A sprayer's boom rises and sinks on a square post that slides inside a fixed one, and this shoe at the sliding post's lower end guides it fore and aft and sideways over 650 mm of travel. The fixed post is a welded tube of 60 × 60 × 3 mm with a bore of 52.8 mm at least, and the sliding one is 45 × 45 × 4 mm with 35.7 mm at least; both may have a weld bead up to 2 mm high inside the middle of any one wall, and the sliding post has 8 mm cross holes 11 and 29 mm above its end. Side loads reach 2 kN in jolts, rain and spray get in, nobody can reach the shoe to grease it, and 40 a year are built.

With no grease and some water, acetal is the safe choice: it slides on bare steel and doesn't rust fast to it. At 40 a year it is milled from square bar in two set-ups.

The lower block is 52.4 mm square and 40 mm high, so it enters even the tightest post with 0.4 mm of play. The upper spigot is 35.4 mm square and fills the sliding post, where two cross pins pass through 8.2 mm holes.

The weld bead may lie on any wall. Every face of block and spigot therefore has a shallow hollow, 2.5 mm deep in the middle, and the shoe fits whichever way the tubes are turned.

Beside the hollow each face of the block keeps about 18 mm of flat width. Over 40 mm of height that is 720 mm², and 2 kN presses on it with 2.8 MPa, which acetal bears easily.

The model, in CadQuery:

```python
"""Post shoe."""

import cadquery as cq

SHOE = 52.4
SHOE_SPIGOT = 35.4
SEAM_RELIEF = 2.5
SHOE_H, SHOE_PIN, SHOE_PINS = 40, 8, (11, 29)


def block(size, z):
    """A square block with rounded corners and a shallow relief down each side."""
    plane = cq.Workplane("XY", origin=(0, 0, z))
    reliefs = plane.polarArray(size - SEAM_RELIEF, 0, 360, 4).circle(size / 2).extrude(SHOE_H)
    return plane.rect(size, size).extrude(SHOE_H).edges("|Z").fillet(6).cut(reliefs)


pins = (
    cq.Workplane("YZ")
    .pushPoints([(0, z) for z in SHOE_PINS])
    .circle((SHOE_PIN + 0.2) / 2)
    .extrude(SHOE, both=True)
)

result = block(SHOE, -SHOE_H).union(block(SHOE_SPIGOT, 0)).cut(pins)
```
